- Sits on the right column of a robot's bridge and reaches inward to shorten the free span of the beam on top.
- Datum: centre of the column's top; x outward, y to the rear.
- Column, 26 x 66 mm: M8 threads at (0, ±21), holes for 4 mm dowels at (±7, 0).
- Beam, flat underside: M6 screws come down at (−145, −18.5), (−145, 20), (−91, 20) and (−28, −18.5); a 4 mm dowel at (−118, 13) locates it.
- A brace, 15 mm wide, fits below along y = 25.5, reaching 113 mm in from the column, with M5 threads at x = −33 and −60.
- A cable duct stands against the column's rear face and rises 16 mm past its top.
- Load: 160 N down at the innermost screws. Bridge sag must stay well under 0.05 mm.
- Yearly need: 150.

The beam lies flat on this piece, so every fastening from above must end below the surface. That sets much of the thickness. At 17 mm, an M8 head sinks 8.5 mm and has 8.5 mm of metal under it, while the beam's M6 screws get a full-depth thread.

Unbraced, the arm would sag 160 × 132³ / (3 × 69,000 × 27,000) = 0.07 mm, which is too much. The brace below is therefore needed, and two sunk M5 screws pull it up against the cap.

The cap is 174 mm long, which leaves 16 mm beyond the centres of the innermost screws. It is as wide as the column, 66 mm, so its rear face is flush and the duct can run on past it.

It is a plain block of 6061, milled in two set-ups and anodised. Dowels are pressed in from both faces.

The part in CadQuery (millimetres):

```python
"""Right column cap."""

import cadquery as cq

CLEAR = {3: 3.4, 4: 4.5, 5: 5.5, 6: 6.6, 8: 9, 10: 11}
COUNTERBORE = {3: 6.5, 4: 8, 5: 10, 6: 11, 8: 14.5}
DOWEL_PRESS = 3.98
LEAD_IN = 0.5
COLUMN_AT = (363, 504)
COLUMN = (26, 66, 166)
CAP_L = 174
CAP_T = 17
COLUMN_SCREWS = [(0, -21), (0, 21)]
CAP_DOWELS = [(-7, 0), (7, 0)]
KNEE_Y = 25.5
KNEE_SCREWS = (-33, -60)
X_AT = (0, 545)
BEAM_SCREWS = [(218, -59.5), (218, -21), (272, -21), (335, -59.5)]
BEAM_DOWEL = (245, -28)

w, d, _ = COLUMN


def from_beam(points):
    return [(x - COLUMN_AT[0], y + X_AT[1] - COLUMN_AT[1]) for x, y in points]


cap = (
    cq.Workplane("XY", origin=(w / 2 - CAP_L, 0, 0))
    .box(CAP_L, d, CAP_T, centered=(False, True, False))
    .faces(">Z").workplane(origin=(0, 0, 0))
    .pushPoints(COLUMN_SCREWS)
    .cboreHole(CLEAR[8], COUNTERBORE[8], 8.5)
    .faces(">Z").workplane(origin=(0, 0, 0))
    .pushPoints([(x, KNEE_Y) for x in KNEE_SCREWS])
    .cboreHole(CLEAR[5], COUNTERBORE[5], 6)
    # Reamed holes with a lead-in
    .faces("<Z").workplane(origin=(0, 0, 0))
    .pushPoints(CAP_DOWELS)
    .cskHole(DOWEL_PRESS, DOWEL_PRESS + 2 * LEAD_IN, 90)
    .faces(">Z").workplane(origin=(0, 0, 0))
    .pushPoints(from_beam(BEAM_SCREWS))
    .hole(6)
    .faces(">Z").workplane(origin=(0, 0, 0))
    .pushPoints(from_beam([BEAM_DOWEL]))
    .cskHole(DOWEL_PRESS, DOWEL_PRESS + 2 * LEAD_IN, 90)
)

result = cap
```
